Battery and electronics of a crawl-space rover stand on its removable bottom plate. Coordinates are in mm from the plate's centre, y toward the rear.

- Walls above: lower rim 203.2 x 238 outside, 174.2 x 219 inside, flat but for a step 3 wide and 1.3 deep along its inner edge. M3 threads at x ±93, y 0, ±75, ±115, and at x 0, y ±115. A foam seal, 179.6 x 224.4 outside, lies inside them on the step.
- Controller: M3 fixings at x 0 and ±65, y 0 and 62.
- Its heat block: M3 at (±30, 31).
- Battery holder: M3 at x ±51.5, y -46 and -26. The 310 g pack presses with 32 N in a hard landing.
- Braking resistor: M3 at (0, 76), up to about 50 W in bursts.
- The fixings of these units must not let water in or stand out below.
- The underside scrapes over grit and stones.
- Annual quantity: 150.

The plate has to carry fixings, shed heat and stay watertight. Aluminium sheet does all three, so I laser-cut it from 1.9 mm 5052-H32 and anodise it black.

Screws put through from below would each need a seal. I use self-clinching M3 studs instead: they press into thirteen 3 mm holes, sit flush underneath and fill their holes. Since their grip depends on the hole, these are drilled to size in a jig after the laser has cut the outline.

Heat from controller and resistor spreads into the plate, whose other face is in the open air.

Twelve 3.4 mm clearance holes match the wall threads and lie outside the foam. The outline matches the walls, 203.2 × 238 mm with 3 mm corners.

The model, in CadQuery:

```python
"""Floor."""

import cadquery as cq

BODY_W = 203.2
BODY_L = 254
COVER_T, COVER_CORNER = 1.9, 3  # lid and floor
BEVEL = 8
COVER_SCREW_X, COVER_SCREW_INSET = 93, 12
FLOOR_SCREW_MID = 75  # the wet threads above these holes keep clear of the holes for the motors' screws in the side walls, which lead into the box
CLEAR = {2: 2.4, 3: 3.4, 4: 4.5}
COVER_L = BODY_L - 2 * BEVEL
COVER_SCREW_END = BODY_L / 2 - COVER_SCREW_INSET
SIDE_SCREWS = (-COVER_SCREW_END, -FLOOR_SCREW_MID, 0, FLOOR_SCREW_MID, COVER_SCREW_END)
FLOOR_SCREWS = [(s * COVER_SCREW_X, y) for s in (-1, 1) for y in SIDE_SCREWS] + [(0, s * COVER_SCREW_END) for s in (-1, 1)]
PACK_Y = -36
STUD_D = 3
STRAP_HOLES = [(i * 51.5, j * 10) for i in (-1, 1) for j in (-1, 1)]
BOARD_Y = 31
BOARD_SCREWS = [(x, y) for x in (-65, 0, 65) for y in (-31, 31)]
HEAT_HOLES = [(-30, 0), (30, 0)]
STUDS, STRAP_STUDS = [(x, BOARD_Y + y) for x, y in BOARD_SCREWS + HEAT_HOLES], [(x, PACK_Y + y) for x, y in STRAP_HOLES]
DUMP_AT = (0, 76)
FLOOR_HOLES = [*STUDS, *STRAP_STUDS, DUMP_AT]


def cover(screws):
    return (
        cq.Workplane("XY")
        .rect(BODY_W, COVER_L)
        .extrude(COVER_T)
        .edges("|Z")
        .fillet(COVER_CORNER)
        .faces(">Z")
        .workplane(origin=(0, 0, 0))
        .pushPoints(screws)
        .hole(CLEAR[3])
    )


floor = (
    cover(FLOOR_SCREWS)
    .faces(">Z")
    .workplane(origin=(0, 0, 0))
    .pushPoints(FLOOR_HOLES)
    .hole(STUD_D)
)

result = floor
```
